This dark inner cover closes a robot's front, 800 a year. From the turning axis on the floor, front at -y, the side covers begin at y = -330, and an outer skirt with an inner radius of 528 mm is bonded round it over 2 mm of adhesive. Laser scanners with heads 72 mm across stand at (±342, -311); they scan at z = 225 and must see ahead and down the flanks. Lamps 140 mm long sit behind it at x = ±85, z = 216.5. A charging funnel, 101 x 77 mm, opens at x = 0, z = 140, and a camera looks out at x = -132, z = 138. Stop-button cups, 66 mm across, stand 38 degrees to each side at z = 125. Frame tabs take M5 screws at 17 degrees, z = 79, and pairs of M3 at 22 degrees, z = 197.5. The lid's underside is at z = 260.

One wide, thin shell at 800 a year suits vacuum forming: black ABS, formed nose up from thicker sheet, which thins to 3 mm as it stretches, then trimmed and cut on a router. It needs no paint.

The scanners shape the upper half. In the middle a brow stands out to make room for the lamps. At each corner the wall steps back into a groove, whose lip at z = 214 stays 11 mm below the scanning plane. The groove's walls run straight out from the scanner's axis, so they don't cut into its view. But the brow between them hides a wedge close before the lamps, from x = ±201 at the brow to a point at y = -709, 183 mm ahead of the cover; the camera looks into it, and the robot's bumper backs it. The groove's floor falls outward by 4 degrees, so water runs off. A 76 mm hole clears the scanner's head by 2 mm; this cover ends 20 mm before the scanner's axis, so it has only the hole's front, a notch 18 mm deep.

The lower wall has a radius of 526 mm, which leaves the adhesive its 2 mm. The mouth is 102 x 78 mm, close round the funnel. The 67 mm holes clear the stop cups, so a blow on a button doesn't reach the cover. The lamps shine through two slanted openings.

CAD program (CadQuery, mm):

```python
"""Front band."""

import math
import cadquery as cq

PLAN_R, HALF_W, CORNER_R, HEIGHT = 539, 415, 60, 275
WALL = 3
BOND = 2
RUN_ON = 10
WAIST, LEAN_Z, SHOULDER, SKIRT_TOP = 8, 110, 18, 194
BAND_BOTTOM = 60
BAND_TOP = 248
BAND_INSET = WALL + BOND
BROW, BROW_X, LEDGE_Z, GROOVE, GROOVE_Z = 23, 201, 202, 29, 208
SCANNER_AT, GROOVE_LIP_Z, GROOVE_SLOPE, GROOVE_DEPTH, SCANNER_HOLE = (342, -311), 214, 4, 90, 76
FRONT_SEAM, REAR_SEAM = 331, 280
LIGHT_X, LIGHT_Z, LIGHT_SLANT = (4, 165), (207, 226), 16
MOUTH = (102, 78)
MOUTH_Z = 140
WINDOW_X, WINDOW_Z = (-172, -92), (116, 160)
STOP_ANGLE = 38
STOP_Z = 125
CUP_D = 66
END_SCREW_ANGLE = 17
END_SCREW_Z = 79
BROW_SCREW_ANGLE, BROW_SCREW_Z, BROW_SCREW_GAP = 22, 197.5, 12
CLEAR = {3: 3.4, 4: 4.5, 5: 5.5, 6: 6.6, 8: 9}
SIDES = (1, -1)


def sin(degrees):
    return math.sin(math.radians(degrees))


def cos(degrees):
    return math.cos(math.radians(degrees))


def rounded(points, radius=0):
    """A polygon with round corners; a point's third number is its own radius."""
    outline = cq.Wire.makePolygon([cq.Vector(p[0], p[1], 0) for p in points], close=True)
    shape = cq.Sketch().face(outline)
    for p in points:
        if r := p[2] if len(p) > 2 else radius:
            corner = cq.selectors.NearestToPointSelector((p[0], p[1], 0))
            shape = shape.reset().vertices(corner).fillet(r)
    return shape.reset()


def mirrored(half):
    return half + [(-p[0], *p[1:]) for p in half[::-1]]


def oblong(x0, x1, y0, y1, radius=0):
    return rounded([(x0, y0), (x1, y0), (x1, y1), (x0, y1)], radius)


def on_wall(angle, radius, z):
    """A workplane on the round wall, its z axis pointing out; the angle runs from the front toward +x."""
    return cq.Workplane(
        cq.Plane(
            origin=(radius * sin(angle), -radius * cos(angle), z),
            xDir=(cos(angle), sin(angle), 0),
            normal=(sin(angle), -cos(angle), 0),
        )
    )


def inside(points, depth):
    """The line that runs depth to the right of a line, with mitred corners."""
    normals = [cq.Vector(b[1] - a[1], a[0] - b[0], 0).normalized() for a, b in zip(points, points[1:])]
    pairs = zip([normals[0], *normals], [*normals, normals[-1]])
    return [
        (cq.Vector(p[0], p[1], 0) + (m + n) * (depth / (1 + m.dot(n)))).toTuple()[:2]
        for p, (m, n) in zip(points, pairs)
    ]


BAND_R, BROW_R = PLAN_R - WAIST - BAND_INSET, PLAN_R - BROW
SCANNERS = [(way * SCANNER_AT[0], SCANNER_AT[1]) for way in SIDES]
BROW_END = (BROW_X, -math.sqrt(BROW_R**2 - BROW_X**2))
SCANNER_HOLE_DEPTH = BAND_TOP - GROOVE_LIP_Z + WALL + 0.5
SWEEP_DEPTH = CORNER_R - 5
SPREAD = math.degrees(math.asin((HALF_W - CORNER_R) / (PLAN_R - CORNER_R)))  # half the angle of the front arc


def front_outline():
    """The plan's edge round the front, from the right side to the left."""
    cx = HALF_W - CORNER_R
    cy, out = math.sqrt((PLAN_R - CORNER_R) ** 2 - cx * cx), PLAN_R / (PLAN_R - CORNER_R)
    half_turn = (90 - SPREAD) / 2
    mid_x, mid_y = cx + CORNER_R * cos(half_turn), cy + CORNER_R * sin(half_turn)
    return (
        cq.Workplane("XY")
        .moveTo(HALF_W, -REAR_SEAM)
        .lineTo(HALF_W, -cy)
        .threePointArc((mid_x, -mid_y), (cx * out, -cy * out))
        .threePointArc((0, -PLAN_R), (-cx * out, -cy * out))
        .threePointArc((-mid_x, -mid_y), (-HALF_W, -cy))
        .lineTo(-HALF_W, -REAR_SEAM)
    )


def set_in(line, depth):
    return [(*p, q[2] and q[2] - depth) for p, q in zip(inside(line, depth), line)]


def wall_line(depth):
    """The wall's line as (inset, height, corner radius; negative where hollow), depth inside its outer face. It runs on past its trimmed edges."""
    knee_z = (LEAN_Z + SKIRT_TOP) / 2
    slope = (SHOULDER - WAIST) / (SKIRT_TOP - knee_z)
    upper = [(WAIST, knee_z, 340), (SHOULDER + slope * RUN_ON, SKIRT_TOP + RUN_ON, 0)]
    foot, knee, _ = set_in([(WAIST, BAND_BOTTOM - RUN_ON, 0), *upper], BAND_INSET)
    line = [foot, knee, (BROW, knee[1] + (BROW - knee[0]) / slope, -4)]
    rise = (GROOVE_DEPTH - GROOVE) * sin(GROOVE_SLOPE) / cos(GROOVE_SLOPE)
    return set_in(
        line
        + [
            (BROW, LEDGE_Z, 4),
            (GROOVE, GROOVE_Z, -3),
            (GROOVE, GROOVE_LIP_Z, 5),
            (GROOVE_DEPTH, GROOVE_LIP_Z + rise, 0),
        ],
        depth,
    )


def wall_section(depth=0, insets=(-RUN_ON, SWEEP_DEPTH)):
    """All that lies inside the wall's line, between two insets from the plan, drawn in x and z at the right side."""
    line = wall_line(depth)
    whole = rounded(
        [(HALF_W - d, z, abs(r)) for d, z, r in line + [(HALF_W, line[-1][1], 0), (HALF_W, line[0][1], 0)]]
    )
    middle = (HALF_W - (insets[0] + insets[1]) / 2, HEIGHT / 2)
    return whole.push([middle]).rect(insets[1] - insets[0], HEIGHT, mode="i").reset()


def groove_wall(start, end, depth):
    """The plan of a wall, depth behind its face and run on past both ends; the robot's middle lies to its right."""
    a, b = cq.Vector(*start, 0), cq.Vector(*end, 0)
    run_on = (a - b).normalized() * (7 * RUN_ON)
    return inside([(a + run_on).toTuple(), (b - run_on).toTuple()], depth)


def front_band_hull(depth=0):
    """The front band's body: the brow that holds the lights in the middle, and the scanners' grooves at the corners."""
    brow_z = LEDGE_Z - 4
    brow_height = BAND_TOP + RUN_ON - brow_z
    brow = (
        cq.Workplane("XY", origin=(0, 0, brow_z))
        .polyline(mirrored(groove_wall(SCANNER_AT, BROW_END, depth)))
        .close()
        .extrude(brow_height)
        .intersect(cq.Workplane("XY", origin=(0, 0, brow_z)).circle(BROW_R - depth).extrude(brow_height))
    )
    groove = (
        cq.Workplane("XZ", origin=(0, -REAR_SEAM, 0))
        .placeSketch(wall_section(depth))
        .sweep(front_outline(), transition="transformed")
    )
    shift = PLAN_R - HALF_W
    core = (
        cq.Workplane("XZ", origin=(shift, 0, 0))
        .placeSketch(wall_section(depth, (SWEEP_DEPTH, HALF_W)))
        .revolve(2 * SPREAD, (-shift, 0, 0), (-shift, 1, 0))
        .rotate((0, 0, 0), (0, 0, 1), -90 - SPREAD)
    )
    return groove.union(core).union(brow)


def band_openings():
    corner_r = 4
    (x0, x1), (z0, z1) = LIGHT_X, LIGHT_Z
    eye = [(x0 - 1, z0, 2.2), (x1 - LIGHT_SLANT, z0, 12), (x1 + 2, z1, 2.2), (x0 + 9, z1, 12)]  # the tips are as round as the cutter
    return {
        "mouth": oblong(-MOUTH[0] / 2, MOUTH[0] / 2, MOUTH_Z - MOUTH[1] / 2, MOUTH_Z + MOUTH[1] / 2, corner_r),
        "camera window": oblong(*WINDOW_X, *WINDOW_Z, corner_r),
        "right light": rounded(eye),
        "left light": rounded(mirrored(eye)[len(eye):]),
    }


band = front_band_hull().cut(front_band_hull(WALL))
band = band.intersect(
    cq.Workplane("XY")
    .box(2 * PLAN_R, PLAN_R - FRONT_SEAM, BAND_TOP - BAND_BOTTOM, centered=(True, False, False))
    .translate((0, -PLAN_R, BAND_BOTTOM))
)

for opening in band_openings().values():
    band = band.cut(cq.Workplane("XZ").placeSketch(opening).extrude(PLAN_R + RUN_ON))

for way in SIDES:
    stop = on_wall(way * STOP_ANGLE, PLAN_R - WAIST, STOP_Z).circle((CUP_D + 1) / 2)
    front_screw = on_wall(way * END_SCREW_ANGLE, BAND_R, END_SCREW_Z).circle(CLEAR[5] / 2)
    brow_screws = (
        on_wall(way * BROW_SCREW_ANGLE, BROW_R, BROW_SCREW_Z)
        .pushPoints([(side * BROW_SCREW_GAP / 2, 0) for side in SIDES])
        .circle(CLEAR[3] / 2)
    )
    for hole in (stop, front_screw, brow_screws):
        band = band.cut(hole.extrude(25, both=True))

band = band.cut(
    cq.Workplane("XY", origin=(0, 0, BAND_TOP))
    .pushPoints(SCANNERS)
    .circle(SCANNER_HOLE / 2)
    .extrude(-SCANNER_HOLE_DEPTH)
)

result = band
```
